A flat steel cover hangs on a cable manager by six clips, three on each long edge. Each clip is both hinge and latch. Sizes run in from the panel's edge and back from its front face.

1. Panel: 1.37 mm thick, coated. A notch 2.24 mm high runs 9.3 mm in; a window 7.2 mm high spans 15.9 to 18.7 mm in, centred at the same height.
2. Manager: two upright round ears, 6 mm in diameter, axis 4.5 mm in and 11 mm back, above and below a 7 mm gap level with the notch. Each stands free for 10 mm.
3. Snaps on and off the ears by hand under 40 N, holds 19 N forward, turns 139°.
4. Carries 11.4 N downward for years.
5. Room: 5 mm before the face, 10 mm past the edge, 8 mm behind the ears' axis.
6. 10 to 45 °C, 20 to 80% humidity; any plastic is UL 94 V-0.
7. 24,000 a year, fitted without tools, one shape for both edges.

The grip must not change with humidity, which rules out nylon; V-0 PC-ABS keeps its stiffness.

Two lips, 1.3 mm thick at their ends, form a 5.9 mm socket with a mouth of about 5.1 mm. They spread 0.45 mm each over 8.9 mm of length, about 1.2% strain. I estimate 26 N on and 21 N off, to be tested, since 19 N must hold.

Lip friction creeps away, so a 6 mm high post between the lips rests on the lower ear. Ramps at its tip find the gap.

The panel slides into a slot between pad and jaw. A 2 mm key on the jaw enters the notch, with 0.12 mm of play a side, and carries the weight. A barb on the pad, ramped toward the slot's mouth and square behind, drops into the window. A pull on the socket presses the pad to the sheet, which keeps the barb in.

The clip is injection moulded, drawn along the hinge axis and parted at mid-height, so slot and socket need no slides. Turned end for end, it fits the other edge.

The model, in FreeCAD:

```python
"""Hinge clip."""

from math import acos, atan2, cos, radians, sin, sqrt, tan
import FreeCAD as App
import Part
from FreeCAD import Vector

WIDTH = 110
SHEET = 1.21                 # 18 gauge, of a structural grade since no fold stiffens it
CLIP_W = 22
CLIP_H = 22
PROUD = 2.5                  # of the panel's face
OVERHANG = 2.5               # past the panel's edge
ROUND = 1
DRAFT = 0.5
PLAY = 0.35                  # round the sheet, for powder coat, draft and the scatter of cut and mould
SKIN = 0.1                   # the share of the slot's play on the pad's side, which its draft takes up
SLOT_R = 0.4
ROOT_R = 0.6                 # at the roots of lips and seat
EDGE_R = 0.0005              # at the outer edges of jaw, lips and seat; grows with the draft
JAW_L, JAW_T = 19, 1.9
JAW_LEAD = 0.8               # chamfer at the slot's mouth
KEY_L, KEY_H = 7.5, 2        # carries the panel by its notch
KEY_NOSE = 9                 # from the edge
KEY_BITE = 0.7               # into the sheet
CATCH = 16                   # from the edge to the barb's square face
BARB_L, BARB_H = 2.6, 6
BITE = 1                     # of the barb into the sheet
BARB_LAND = 0.5
SHELF = 14                   # from the edge; sprung back by the coat, it presses the sheet to the pad
SHELF_L, SHELF_RAMP = 1.5, 1
JAW_FACE = SHEET + 2 * PLAY - SKIN
JAW_BACK = JAW_FACE + JAW_T
ROWS = 101                   # between the two rows of ears
AXIS_X = (ROWS - WIDTH) / 2
AXIS_Y = 11
EAR = 6                      # across
SOCKET = EAR - 0.1           # the lips keep a light grip on the ear, which holds the open cover
MOUTH = EAR - 1
CREST_R = 0.4
LIP = 1.3                    # a clip snaps on with about 26 N and off with 21 N
LEAD_IN, FLARE = 35, 4.5     # angle and length of the lips' flared tips
SEAT_W = 2                   # rib that the ears bottom on
SEAT_Y = AXIS_Y - EAR / 2 - 0.1
POST_H = 6                   # stands in the cable gap of 7 between two ears and rests on the lower
RAMP_L, RAMP_H = 3.5, 2      # at the post's tip, above and below: they lift a sagging cover onto the ears
CREST_Y = AXIS_Y + sqrt(SOCKET**2 - MOUTH**2) / 2
DEPTH = CREST_Y + FLARE * cos(radians(LEAD_IN)) + PLAY
SURROUND = 16                # how far the hollow reaches past the clip


def outline(corners, inset, z):
    """Counterclockwise wire through corners (x, y, radius), drawn in by inset.

    With radius 0, x and y are a sharp corner. Otherwise they are the centre of an arc,
    which turns left if its radius is positive and right if it is negative.
    """
    count = len(corners)
    centres = [Vector(x, y, z) for x, y, _ in corners]
    radii = [r - inset for _, _, r in corners]

    # outward normals of the lines from each corner to the next
    normals = []
    for i in range(count):
        j = (i + 1) % count
        run = centres[j] - centres[i]
        angle = atan2(run.y, run.x) - acos(round((radii[i] - radii[j]) / run.Length, 12))
        normals.append(Vector(cos(angle), sin(angle), 0))

    starts, ends = [], []
    for i in range(count):
        before, after = normals[i - 1], normals[i]
        if corners[i][2] == 0:
            point = centres[i] - (before + after) * (inset / (1 + before.dot(after)))
            starts.append(point)
            ends.append(point)
        else:
            starts.append(centres[i] + before * radii[i])
            ends.append(centres[i] + after * radii[i])

    edges = []
    for i in range(count):
        if corners[i][2] != 0:
            middle = (normals[i - 1] + normals[i]).normalize()
            edges.append(Part.Arc(starts[i], centres[i] + middle * radii[i], ends[i]).toShape())
        following = starts[(i + 1) % count]
        if (following - ends[i]).Length > 1e-6:      # tangent arcs have no line between them
            edges.append(Part.makeLine(ends[i], following))
    return Part.Wire(edges)


def drafted(corners, z, height):
    """Solid that narrows upward from z by the draft."""
    inset = height * tan(radians(DRAFT))
    return Part.makeLoft([outline(corners, 0, z), outline(corners, inset, z + height)], True, True)


def socket_section():
    """Two spring lips that close round the ear and flare out, and the seat between them."""
    inner, outer = SOCKET / 2, SOCKET / 2 + LIP
    lead = radians(LEAD_IN)
    crest_angle = acos(MOUTH / SOCKET)
    flare = inner * cos(crest_angle + lead)          # from the axis to the face of the flared tip
    crest_angle = acos((flare + CREST_R) / (inner + CREST_R)) - lead
    # where the lip's round back meets the back of its flared tip
    root_angle = acos((flare + LIP + ROOT_R) / (outer + ROOT_R)) - lead

    def on_arc(radius, angle):
        return radius * cos(angle), AXIS_Y + radius * sin(angle)

    tip_x, tip_y = MOUTH / 2 + FLARE * sin(lead), CREST_Y + FLARE * cos(lead)
    half = [
        (SEAT_W / 2, SEAT_Y, -EDGE_R),
        (SEAT_W / 2 + ROOT_R, JAW_BACK + ROOT_R, ROOT_R),
        (inner - ROOT_R, JAW_BACK + ROOT_R, ROOT_R),
        (0, AXIS_Y, inner),
        (*on_arc(inner + CREST_R, crest_angle), -CREST_R),
        (tip_x, tip_y, -EDGE_R),
        (tip_x + LIP * cos(lead), tip_y - LIP * sin(lead), -EDGE_R),
        (*on_arc(outer + ROOT_R, root_angle), ROOT_R),
        (0, AXIS_Y, -outer),
        (outer + ROOT_R, JAW_BACK + ROOT_R, ROOT_R),
    ]
    return [(AXIS_X - x, y, r) for x, y, r in reversed(half)] + [(AXIS_X + x, y, r) for x, y, r in half]


def clip_hollow():
    """The slot and the room round jaw and socket, drafted from the clip's lower end to its middle."""
    inner, outer, back = -JAW_L - SURROUND, OVERHANG + ROUND, DEPTH + SURROUND
    section = [
        (inner, -SKIN, 0),                                                  # slot
        (PLAY - SLOT_R, SLOT_R - SKIN, SLOT_R),
        (PLAY - SLOT_R, JAW_FACE - SLOT_R, SLOT_R),
        (JAW_LEAD - JAW_L, JAW_FACE, -EDGE_R),                              # jaw
        (-JAW_L, JAW_FACE + JAW_LEAD, -EDGE_R),
        (-JAW_L, JAW_BACK, -EDGE_R),
        *socket_section(),
        (OVERHANG - ROUND, JAW_BACK, -EDGE_R),                              # edge wall
        (outer, JAW_BACK - 2 * ROUND, 0),
        (SURROUND, JAW_BACK - 2 * ROUND, 0), (SURROUND, back, 0), (inner, back, 0),
    ]
    return drafted(section, -CLIP_H / 2, CLIP_H / 2)


def mirrored(shape):
    """The shape's twin on the other side of the clip's middle."""
    return shape.mirror(Vector(0, 0, 0), Vector(0, 0, 1))


hollow = clip_hollow()

# pad and edge wall taper from end to end, so that no parting line crosses them
blank = [
    (OVERHANG - CLIP_W + ROUND, ROUND - PROUD, ROUND),
    (OVERHANG - ROUND, ROUND - PROUD, ROUND),
    (OVERHANG, DEPTH + ROUND, 0),
    (OVERHANG - CLIP_W, DEPTH + ROUND, 0),
]
clip = drafted(blank, -CLIP_H / 2, CLIP_H).cut(hollow).cut(mirrored(hollow))

# key on the jaw, clear of pad and floor so that the slot can spring open; its round nose finds the notch
key_r = KEY_H / 2
nose, heel = key_r - KEY_NOSE, KEY_L - KEY_NOSE - key_r
key = Part.Face(Part.Wire([
    Part.Arc(
        Vector(nose, JAW_FACE, key_r), Vector(nose - key_r, JAW_FACE, 0), Vector(nose, JAW_FACE, -key_r)
    ).toShape(),
    Part.makeLine(Vector(nose, JAW_FACE, -key_r), Vector(heel, JAW_FACE, -key_r)),
    Part.Arc(
        Vector(heel, JAW_FACE, -key_r), Vector(heel + key_r, JAW_FACE, 0), Vector(heel, JAW_FACE, key_r)
    ).toShape(),
    Part.makeLine(Vector(heel, JAW_FACE, key_r), Vector(nose, JAW_FACE, key_r)),
])).extrude(Vector(0, -(JAW_FACE - SHEET + KEY_BITE), 0))

# barb on the pad, which a pull on the socket presses to the sheet: ramp toward the mouth, square catch
barb = drafted(
    [(-CATCH - BARB_L, -SKIN, 0), (-CATCH, -SKIN, 0), (-CATCH, BITE, 0), (-CATCH - BARB_LAND, BITE, 0)],
    0, BARB_H / 2,
)

# shelf on the jaw, between window and notch
shelf = drafted(
    [
        (-SHELF - SHELF_RAMP, JAW_FACE, 0), (-SHELF, SHEET, 0),
        (SHELF_L - SHELF, SHEET, 0), (SHELF_L - SHELF, JAW_FACE, 0),
    ],
    0, BARB_H / 2,
)

# thrust post on the seat, clear of both lips, with a ramp above and below its tip
tip_y = DEPTH - POST_H / 2 * tan(radians(DRAFT))
ramp_run = RAMP_L + RAMP_H * tan(radians(DRAFT))
ramp = Part.Face(Part.makePolygon([
    Vector(0, 0, 0), Vector(0, 2 * ramp_run, -2 * RAMP_H), Vector(0, 2 * ramp_run, 0), Vector(0, 0, 0),
])).extrude(Vector(2 * SEAT_W, 0, 0))
ramp.translate(Vector(AXIS_X - SEAT_W, tip_y - RAMP_L, POST_H / 2))
post = drafted(
    [
        (AXIS_X - SEAT_W / 2, JAW_BACK, 0), (AXIS_X + SEAT_W / 2, JAW_BACK, 0),
        (AXIS_X + SEAT_W / 2, DEPTH, 0), (AXIS_X - SEAT_W / 2, DEPTH, 0),
    ],
    0, POST_H / 2,
).cut(ramp)

clip = clip.fuse(key)
for half in (barb, shelf, post):
    clip = clip.fuse(half).fuse(mirrored(half))

result = clip.removeSplitter()
Part.show(result)
```
